We need the front end of a washdown servo motor, 1,000 a year. It hangs the motor on the machine and holds the front bearing. Positions run rearward from the mounting face.

- Machine: pilot 80 j6, 3 high; four M6 on a 100 circle at 45°; O-ring step 109.5 across, 1 deep.
- Shaft seal 47 x 7, flush with the pilot.
- Bearing 47 x 14, starting at 7. A 64 mm keeper with four M3 on a 55 circle at 0° clamps its outer ring.
- Housing tube: 113 outside, bore 105, starting at 40.5. A rubber ring fills 39 to 40.5 outside diameter 108.4. A 2 mm pin at 0° and 43.5 keys the tube.
- Four M4 screws from behind, on a 92 circle at 30°, end at 10.
- Winding resin: 100 across, from 35 back.

Loads: 862 N radial, 200 N thrust, 18 N m. It is hosed with hot water and cleaners.

Hot water and cleaners call for 316 stainless. I turn the cap from bar in two chuckings, then pocket, drill, tap and polish it.

The bearing seat is 13.8 deep for a 14 mm ring. The ring stands 0.2 proud, so the keeper always clamps it and thrust finds no play. A 3 mm web with a 41 bore separates bearing and seal.

Between the 61 mm bearing hub and the wall I mill a pocket that stops 4 mm behind the mounting face, which saves about half a kilogram. Four bosses remain. Each holds one M6 mounting hole and one M4 hole, as these lie only 15° apart. The M6 drill point stops about 5 mm short of the boss's end, so no water path opens.

Behind the pocket the bore is 101, which clears the resin by 0.5 a side. The spigot is 104.9 for the 105 tube. Outside, a blended step leads from 114 to the tube's 113, with no ledge to hold dirt.

The model, in CadQuery:

```python
"""Front cap."""

import math
import cadquery as cq

LEAD = 0.5
SLIP = 0.1  # play of a large spigot, taken off the shaft
BODY_D, EDGE_R = 113, 1.5
BAND_D, BAND_END, BLEND_END = 114, 21, 25
FACE_D, FACE_STEP = 109.5, 1  # the step takes the machine's flange O-ring
PILOT_D, PILOT_H = 80, 3  # IEC 60072 FT100, j6
MOUNT_CIRCLE, MOUNT_TURN, MOUNT_THREAD, MOUNT_DEPTH, MOUNT_SINK = 100, 45, 6, 12, 6.4
TUBE_START = 40.5
JOINT_GAP = 1.5
LAND_D = 108.4
SPIGOT_D, SPIGOT_L = 105, 6
DOWEL_D = 2
DOWEL_Z = 43.5
FRONT_BEARING, FRONT_BEARING_Z = (20, 47, 14), 7  # 6204, located
SHAFT_SEAL = (20, 47, 7)
RETAINER_NIP = 0.2
RETAINER_CIRCLE, RETAINER_DEPTH = 55, 7
CAP_BORE, CAP_SHOULDER_D = 101, 41
POCKET_FLOOR, HUB_D, POCKET_D, POCKET_R = 4, 61, 100, 5.5
BOSS_INNER_D, BOSS_FROM, BOSS_TO = 83, -22, 8  # degrees about a mounting hole
TIE_CIRCLE = 92
TIE_TURN = 30
TIE_THREAD = 4
TIE_DEPTH = 12.5
FRONT_BEARING_END = FRONT_BEARING_Z + FRONT_BEARING[2]
CAP_FLOOR = FRONT_BEARING_END - RETAINER_NIP
SPIGOT_END = TUBE_START + SPIGOT_L


def polar(radius, angle):
    return radius * math.cos(math.radians(angle)), radius * math.sin(math.radians(angle))


def rounded(corners):
    """The sketch inside an outline."""
    points = [c[:2] for c in corners]
    sketch = cq.Sketch().polygon(points + points[:1])
    for x, y, radius in (c for c in corners if len(c) == 3):
        sketch = sketch.reset().vertices(cq.selectors.NearestToPointSelector((x, y, 0))).fillet(radius)
    return sketch.reset()


def drill_depth(pitch, depth):
    return depth + 3 * pitch


def tapped(thread, pitch, depth, sink=None, angle=90):
    """Half section of a blind tapped hole below z = 0, with its countersink and the drill's point."""
    core, drilled, sink = (thread - pitch) / 2, drill_depth(pitch, depth), sink or thread + 0.4
    return [(0, 0), (sink / 2, 0), (thread / 2, (thread - sink) / 2 / math.tan(math.radians(angle / 2))), (thread / 2, -depth), (core, -depth), (core, -drilled), (0, -drilled - core * math.tan(math.radians(20)))]


def bit(corners):
    """The solid that a hole of this half section takes away."""
    return cq.Workplane("XZ").polyline(corners).close().revolve(360, (0, 0, 0), (0, 1, 0))


def ring(tool, circle, turn=0, z=0):
    """Four of a tool, evenly spaced on a circle."""
    return (
        cq.Workplane("XY", origin=(0, 0, z))
        .polarArray(circle / 2, turn, 360, 4)
        .eachpoint(lambda loc: tool.val().moved(loc), True)
    )


CAP_FRONT = [(SHAFT_SEAL[1] / 2 + 0.3, -PILOT_H), (PILOT_D / 2, -PILOT_H, 0.8), (PILOT_D / 2, 0, 0.4), (FACE_D / 2, 0, 0.3), (FACE_D / 2, FACE_STEP, 0.4), (BAND_D / 2, FACE_STEP, EDGE_R)]
CAP_BACK = [(BAND_D / 2, BAND_END, 10), (BODY_D / 2, BLEND_END, 10), (BODY_D / 2, TUBE_START - JOINT_GAP), (LAND_D / 2, TUBE_START - JOINT_GAP), (LAND_D / 2, TUBE_START, 0.3),
            ((SPIGOT_D - SLIP) / 2, TUBE_START), ((SPIGOT_D - SLIP) / 2, SPIGOT_END - LEAD), ((SPIGOT_D - SLIP) / 2 - LEAD, SPIGOT_END)]
CAP_INSIDE = [(CAP_BORE / 2 + 0.3, SPIGOT_END), (CAP_BORE / 2, SPIGOT_END - 0.3), (CAP_BORE / 2, CAP_FLOOR),
              (FRONT_BEARING[1] / 2 + LEAD, CAP_FLOOR), (FRONT_BEARING[1] / 2, CAP_FLOOR - LEAD), (FRONT_BEARING[1] / 2, FRONT_BEARING_Z), (CAP_SHOULDER_D / 2, FRONT_BEARING_Z)]
CAP_SEAL_BORE = [(CAP_SHOULDER_D / 2, SHAFT_SEAL[2] - PILOT_H), (SHAFT_SEAL[1] / 2, SHAFT_SEAL[2] - PILOT_H), (SHAFT_SEAL[1] / 2, 0.8 - PILOT_H)]


def cap_pocket():
    """The room that lightens the cap, between the bearing hub and four screw bosses."""
    floor = cq.Workplane("XY", origin=(0, 0, POCKET_FLOOR))
    height = CAP_FLOOR - POCKET_FLOOR
    start, end = MOUNT_TURN + BOSS_TO, MOUNT_TURN + 90 + BOSS_FROM
    sector = (
        floor.moveTo(0, 0)
        .lineTo(*polar(POCKET_D / 2, start))
        .threePointArc(polar(POCKET_D / 2, (start + end) / 2), polar(POCKET_D / 2, end))
        .close()
        .extrude(height)
        .edges("|Z")
        .filter(lambda e: math.hypot(e.Center().x, e.Center().y) > BOSS_INNER_D / 2)
        .fillet(POCKET_R)
    )
    pocket = floor.circle(BOSS_INNER_D / 2).extrude(height)
    for turn in (0, 90, 180, 270):
        pocket = pocket.union(sector.rotate((0, 0, 0), (0, 0, 1), turn))
    return pocket.cut(floor.circle(HUB_D / 2).extrude(height))


mount_hole = bit(tapped(MOUNT_THREAD, 1, MOUNT_DEPTH, MOUNT_SINK)).rotate((0, 0, 0), (1, 0, 0), 180)
tie_hole = bit(tapped(TIE_THREAD, 0.7, TIE_DEPTH))
retainer_hole = bit(tapped(3, 0.5, RETAINER_DEPTH))

cap = (
    cq.Workplane("XZ")
    .placeSketch(rounded(CAP_FRONT + CAP_BACK + CAP_INSIDE + CAP_SEAL_BORE))
    .revolve(360, (0, 0, 0), (0, 1, 0))
    .cut(cap_pocket())
    .cut(ring(mount_hole, MOUNT_CIRCLE, MOUNT_TURN))
    .cut(ring(tie_hole, TIE_CIRCLE, TIE_TURN, CAP_FLOOR))
    .cut(ring(retainer_hole, RETAINER_CIRCLE, z=CAP_FLOOR))
    .cut(cq.Workplane("YZ", origin=(SPIGOT_D / 2, 0, DOWEL_Z)).circle(DOWEL_D / 2).extrude(5, both=True))
)

result = cap
```
